A small brushed motor drives the first wheel of a servo's gear train through this pinion.
- Motor shaft: 1.0 mm, round and plain. It ends 1.7 mm above the pinion's underside, which is the datum. The pinion must not slip on it at 2.8 mN m.
- Wheel: 47 teeth, module 0.2, 20° pressure angle, profile shifted inward by 0.5 module, centre 5.6 mm away. Its teeth lie 0.2 to 1.0 mm above the datum and already include the backlash.
- Reduction 47:9, up to 34,500 rpm, greased, 0 to 60 °C.
- Hand assembly on a bench press, 50,000 a year.

Nine teeth at module 0.2 make a pinion only 1.8 mm across its pitch circle, and a 1 mm shaft has to go through it. Shifting the teeth outward by 0.5 module matches the wheel and raises the root circle to 1.5 mm. That leaves about 0.26 mm of steel over the bore; without the shift it would be 0.16 mm.

The bore is reamed to 0.985 mm, so the press stretches it by 1.5 %. That is past the elastic limit, and a hardened ring would crack. The pinion is therefore moulded in steel and left soft. The tooth load is light, 2.8 mN m / 0.9 mm = 3.1 N.

It is 1.6 mm long, twice the wheel's width, to give the press more length. A 0.1 mm lead-in at the underside starts it on the shaft.

CAD program (build123d, mm):

```python
"""Motor pinion."""

from collections import namedtuple
from math import acos, cos, pi, radians, sin, tan
from build123d import *

Stage = namedtuple("Stage", "module pinion wheel z width backlash")
STAGES = {
    1: Stage(0.2, 9, 47, 18.1, 0.8, 0.05),
    2: Stage(0.2, 11, 49, 19.15, 0.8, 0.04),
    3: Stage(0.25, 11, 37, 20.25, 1.5, 0.02),
    4: Stage(0.3, 10, 30, 22.0, 2.5, 0.02),
}
PRESSURE_ANGLE, SHIFT, ADDENDUM, DEDENDUM = 20.0, 0.5, 0.95, 1.25
MOTOR_PINION_LENGTH = 1.6
PIN_GRIP = 0.015
SMALL_LEAD_IN = 0.1
MOTOR_SHAFT_D = 1.0


def lean(height, angle):
    return height * tan(radians(angle))


def polar(r, angle):
    return r * cos(angle), r * sin(angle)


def drilled(d, depth, lead_in=0.0):
    """A blind hole with its lead-in and drill point, from the origin along +Z."""
    mouth = [(d / 2 + lead_in, 0), (d / 2, lead_in)] if lead_in else [(d / 2, 0)]
    with BuildPart() as hole:
        with BuildSketch(Plane.XZ):
            Polygon((0, 0), *mouth, (d / 2, depth), (0, depth + lean(d / 2, 20)), align=None)
        revolve(axis=Axis.Z)
    return hole.part


def gear_outline(module, teeth, shift, backlash=0.0):
    """Involute teeth with round roots, one of them on +X."""
    alpha, step = radians(PRESSURE_ANGLE), 2 * pi / teeth
    pitch_r = module * teeth / 2
    base_r, tip_r, root_r = pitch_r * cos(alpha), pitch_r + module * (shift + ADDENDUM), pitch_r + module * (shift - DEDENDUM)
    foot_r = max(base_r, root_r + 0.2 * module)
    thickness = module * (pi / 2 + 2 * shift * tan(alpha)) - backlash
    radii = [foot_r + (tip_r - foot_r) * (k / 4) ** 1.5 for k in range(5)]
    rolls = [acos(base_r / r) for r in radii]
    flank = [(r, thickness / (2 * pitch_r) + tan(alpha) - alpha - tan(roll) + roll) for r, roll in zip(radii, rolls)]
    with BuildSketch() as outline:
        with BuildLine():
            for middle in (k * step for k in range(teeth)):
                rise = Spline([polar(r, middle - half) for r, half in flank])
                fall = Spline([polar(r, middle + half) for r, half in reversed(flank)])
                ThreePointArc(rise @ 1, polar(tip_r, middle), fall @ 0)
                ThreePointArc(fall @ 1, polar(root_r, middle + step / 2), polar(foot_r, middle + step - flank[0][1]))
        make_face()
    return outline.sketch


def motor_pinion_blank():
    with BuildPart() as gear:
        extrude(gear_outline(STAGES[1].module, STAGES[1].pinion, SHIFT), amount=MOTOR_PINION_LENGTH)
    return gear.part


blank = motor_pinion_blank()
bore = MOTOR_SHAFT_D - PIN_GRIP

with BuildPart() as gear:
    add(blank)
    add(drilled(bore, blank.bounding_box().size.Z, SMALL_LEAD_IN), mode=Mode.SUBTRACT)

result = gear.part
```
